A tracked robot's hull is open at both ends. This panel closes one end and holds a driving camera behind a window. Datum: middle of the joint plane; x across, y up, z outward.

- Side plates end at z 0. They are 6 mm thick, inner faces at x ±79, with M3 threads at x ±82, y −35 and 43.
- The floor lies at y −58, the deck at y 60 on a foam gasket squeezed to 2 mm. Both reach over the panel to z 10; their M3 screws stand at x ±40, z 5.
- A 93 mm gear turns inside: axis at y 0, z −42, teeth between 67 and 75 mm from the middle, on one side.
- Camera: 32 mm square board on z 0, centred at (0, 22), screws at (±13, ±13) from there on one diagonal; lens 14 mm across, reaching z 12.
- Wheels turn from x ±93 outward and reach z 36; the panel must stay behind them.
- Knocks, dust and splash water. 80 a year.

At 80 a year, a shape with posts, bosses and an oval funnel suits laser sintering in PA12, without a mould.

The panel is 22 mm deep, so the wheels, at 36 mm, meet a wall first. A post between them still strikes the panel, and so does a bar near y 55, where the round of the wheels leaves the panel's upper edge almost 5 mm ahead of them. There the panel as drawn does not stay behind the wheels, as it must. They turn with a radius of 78 mm about the gear's axis and at y ±58 reach only z 10.1, so the lower edge, at z 11, stands ahead too. Before the panel is made, both edges must be brought back to z 10, which still carries floor and deck: the upper one by a slope from y 44 on the front in place of its round, the lower one by a steeper chin. The hollow must draw back with them, to keep 3 mm of wall. At 176 mm wide the panel clears the wheels by 5 mm a side. It is hollow behind a 3 mm front, which thins to 2.2 mm at the shallow funnel under the window and at the seams. The gear reaches 4.5 mm past the joint plane, and the hollow, open to x ±77, leaves its teeth 2 mm.

The window sits 6 mm back in a funnel that opens from 80 × 28 to 96 × 42 mm, so a flat obstacle does not touch it. Its pocket ends at z 13, 1 mm ahead of the lens.

Two lips enter between the side plates with 0.3 mm of play each, to locate the panel. For that, the four screw holes are 3.8 mm: they leave the M3 screws 0.4 mm a side, so the lips touch before the screws bind. They also allow 0.8 mm of error over the 164 mm between the screws, where sintering, at 0.3 %, scatters by 0.5 mm. Holes of 3.4 mm would leave 0.2 mm a side and allow 0.4 mm of error, too little for either. The M3 screw heads seat on 8 mm of nylon, sunk below the front in 6.5 mm bores, which leave even a knurled head of 5.7 mm the same 0.4 mm a side. Floor and deck screw into metal inserts, because M3 threads cut in nylon would wear. Against dust and splash water, the joint to side plates and floor is closed with sealant, the window is glued in all round, and the deck presses on its gasket.

CAD program (CadQuery, mm):

```python
"""End panel."""

import cadquery as cq

HULL_Y = 85
PLATE_T = 6
PLATE_HALF = 58
HULL_IN = HULL_Y - PLATE_T
SEAM_Y = HULL_Y - PLATE_T / 2
NOSE_T, NOSE_Y, NOSE_ROUND, NOSE_CHIN, NOSE_WALL = 22, 88, 12, (20, 11), 3
NOSE_SCREW_ZS, NOSE_SEAT, NOSE_INSERT = (-35, 43), 8, (40, 5)
NOSE_HOLES, NOSE_GROOVE, NOSE_SEAM, SEAM = (30, -25), (18, 3), 74, 0.8  # SEAM: depth of a line in a face
OVAL_Z, OVAL_MOUTH, OVAL, OVAL_DEPTH, WINDOW_T = 22, (96, 42), (80, 28), 6, 3
EYE_HOLES, EYE_BOARD = [(-13, -13), (13, 13)], 1.6  # driving camera
NOSE_CLEAR, NOSE_SINK = 3.8, 6.5  # holes and head bores of the M3 screws to the side plates; 0.4 a side, so the lips touch first
PRINT_PLAY = 0.3  # between each lip and its side plate


def rods(points, d, z0, z1):
    return cq.Workplane("XY", origin=(0, 0, z0)).pushPoints(points).circle(d / 2).extrude(z1 - z0)


def block(x0, x1, y0, y1, z0, z1):
    centre = ((x0 + x1) / 2, (y0 + y1) / 2, (z0 + z1) / 2)
    return cq.Workplane("XY", origin=centre).box(abs(x1 - x0), abs(y1 - y0), abs(z1 - z0))


def oval(z, a, b):
    return cq.Workplane("XY", origin=(0, OVAL_Z, z)).ellipse(a / 2, b / 2)


top, (chin, chin_depth), glass = PLATE_HALF, NOSE_CHIN, NOSE_T - OVAL_DEPTH
inside = NOSE_T - NOSE_WALL
eyes = [(x, OVAL_Z + y) for x, y in EYE_HOLES]
holes = [(s * NOSE_HOLES[0], NOSE_HOLES[1]) for s in (-1, 1)]
screws = [(s * SEAM_Y, y) for s in (-1, 1) for y in NOSE_SCREW_ZS]

panel = (
    cq.Workplane("YZ", origin=(-NOSE_Y, 0, 0))
    .moveTo(-top, 0)
    .lineTo(top, 0)
    .lineTo(top, NOSE_T - NOSE_ROUND)
    .tangentArcPoint((top - NOSE_ROUND, NOSE_T), relative=False)
    .lineTo(chin - top, NOSE_T)
    .lineTo(-top, NOSE_T - chin_depth)
    .close()
    .extrude(2 * NOSE_Y)
    .edges()
    .filter(lambda e: abs(e.Center().x) > NOSE_Y - 0.1 and e.Center().z > NOSE_T - chin_depth)
    .fillet(2.5)
)

# hollow behind
hollow = (
    cq.Workplane("YZ", origin=(2 - HULL_IN, 0, 0))
    .polyline([
        (8 - top, 0), (top - 8, 0), (top - 8, inside - 4),
        (top - 12, inside), (chin - top + 1, inside), (8 - top, inside - 7),
    ])
    .close()
    .extrude(2 * (HULL_IN - 2))
)
panel = panel.cut(hollow)

for s in (-1, 1):  # lips that locate it between the side plates
    panel = panel.union(block(s * (HULL_IN - 2), s * (HULL_IN - PRINT_PLAY), -30, 30, -3, 0))

panel = (
    panel
    .union(oval(glass - WINDOW_T - 3, OVAL_MOUTH[0] + 4, OVAL_MOUTH[1] + 4).extrude(OVAL_DEPTH + WINDOW_T))
    .union(block(-NOSE_GROOVE[0] / 2 - 3, NOSE_GROOVE[0] / 2 + 3, 6 - top + 6, OVAL_Z, inside - 4, inside + 0.5))
    .union(rods(eyes, 6, EYE_BOARD, inside + 0.5))
    .union(rods(holes, 10, 10, inside + 0.5))
)

# shallow funnel under the window
funnel = (
    cq.Workplane("XY", origin=(0, 0, NOSE_T))
    .moveTo(-13, chin - top - 6)
    .threePointArc((-27, -10), (-45, 14))
    .lineTo(45, 14)
    .threePointArc((27, -10), (13, chin - top - 6))
    .close()
    .extrude(-0.8)
)
panel = panel.cut(funnel)
panel = panel.cut(block(-NOSE_GROOVE[0] / 2, NOSE_GROOVE[0] / 2, -top, OVAL_Z, NOSE_T - NOSE_GROOVE[1], NOSE_T))

for s in (-1, 1):  # seams beside the cheeks
    panel = panel.cut(
        block(s * NOSE_SEAM, s * (NOSE_SEAM + 2 * SEAM), chin - top - 2, top - NOSE_ROUND + 4, NOSE_T - SEAM, NOSE_T)
    )

mouth = (
    oval(glass, *OVAL)
    .workplane(offset=OVAL_DEPTH)
    .ellipse(OVAL_MOUTH[0] / 2, OVAL_MOUTH[1] / 2)
    .loft()
)
panel = (
    panel
    .cut(mouth)
    .cut(oval(glass, OVAL[0] - 1, OVAL[1] - 1).extrude(-WINDOW_T))
    .cut(rods([(0, OVAL_Z)], 16, 0, glass))
    .cut(rods(eyes, 1.8, EYE_BOARD, EYE_BOARD + 7))
    .cut(rods(holes, 4.5, NOSE_T - 9, NOSE_T))
    .cut(rods(screws, NOSE_SINK, NOSE_SEAT, NOSE_T))
    .cut(rods(screws, NOSE_CLEAR, 0, NOSE_SEAT))
)

for s in (-1, 1):
    for x in (-NOSE_INSERT[0], NOSE_INSERT[0]):
        panel = panel.union(block(x - 4, x + 4, s * (top - 7), s * (top - 11), 0, NOSE_INSERT[1] + 4))
for s in (-1, 1):
    inserts = (
        cq.Workplane("XZ", origin=(0, s * top, 0))
        .pushPoints([(-NOSE_INSERT[0], NOSE_INSERT[1]), NOSE_INSERT])
        .circle((3 + 1) / 2)
        .extrude(s * 9)
    )
    panel = panel.cut(inserts)

result = panel
```
